The turning table of a 5 t welding positioner has eight prongs, each a sandwich. We need the middle layer: 160 a year.

Distances run from the table's axis; depths run down from the top plate's underside. The top plate, 25 thick, starts at 625 and is 296 wide up to 1,420, then tapers to 200 at 1,750. It has a slot 22 wide along its middle, with a round entry 55 across at 1,690. T-nuts run beneath it, in a space 38 wide and 18 deep. At 625 your layer is welded to a central frame 40 thick, from below. A skin 8 thick and 278 wide closes the underside.

A clamped workpiece can press on one prong with 14 kN, 1,500 from the axis. Keep it light, since the drive tilts and lifts it all. Don't exceed the top plate's outline.

This layer keeps top plate and skin apart, and holds the T-nuts. I plasma-cut it from 40 mm S355 to the top plate's outline, then mill the undercut, 38 × 18, and the weld bevel of 20 under its root.

Metal is wanted along the edges and round the undercut, so two long windows take out the rest. They leave side walls of 28, and 28 beside the undercut, over a floor of 22. This saves about 42 kg a prong. The corners have a radius of 15.

The windows start at 673, clear of the root's weld, where the moment is 14 × (1.5 − 0.673) = 11.6 kN·m. With plate and skin, the section's second moment is about 7.8 million mm⁴, so the skin sees 11.6 × 10⁶ × 39 / 7.8 × 10⁶ = 58 MPa.

They stop at 1,635, so the tip is solid round the 55 entry pocket.

The part in CadQuery (millimetres):

```python
"""Prong frame. x runs along the prong from the table's axis, and z up from this layer's underside: the top plate lies on z = 40."""

import cadquery as cq

HUB = 1250
TIP_R, TAPER_R = 1750, 1420
PRONG_W = 296
PRONG_TIP = 200
FRAME_T = 40
FRAME_BEVEL = 20
CAVITY_W = 38
CAVITY_H = 18
ENTRY_D = 55
ENTRY_OUT = 1690
FRAME_WALL = 28
WINDOW_R = 15


def prong_plan(inset=0, start=HUB / 2):
    half = [(start, PRONG_W / 2 - inset), (TAPER_R, PRONG_W / 2 - inset), (TIP_R - inset, PRONG_TIP / 2 - inset)]
    return [(x, -y) for x, y in half] + half[::-1]


def prong_slot(width, end, depth):
    return (
        cq.Workplane("XY", origin=(0, 0, FRAME_T))
        .slot2D(2 * end + width, width)
        .extrude(-depth)
        .moveTo(ENTRY_OUT, 0)
        .circle(ENTRY_D / 2)
        .extrude(-depth)
    )


def prong_frame_blank():
    windows = (
        cq.Workplane("XY")
        .polyline(prong_plan(FRAME_WALL, HUB / 2 + FRAME_WALL + FRAME_BEVEL))
        .close()
        .extrude(FRAME_T)
        .cut(cq.Workplane("XY").rect(2 * TIP_R, CAVITY_W + 2 * FRAME_WALL).extrude(FRAME_T))
        .intersect(cq.Workplane("XY").rect(2 * (ENTRY_OUT - ENTRY_D), PRONG_W).extrude(FRAME_T))
        .edges("|Z and (<X or >X)")
        .fillet(WINDOW_R)
    )
    return cq.Workplane("XY").polyline(prong_plan()).close().extrude(FRAME_T).cut(windows)


result = (
    prong_frame_blank()
    .faces("<X")
    .edges("<Z")
    .chamfer(FRAME_BEVEL)
    .cut(prong_slot(CAVITY_W, ENTRY_OUT, CAVITY_H))
)
```
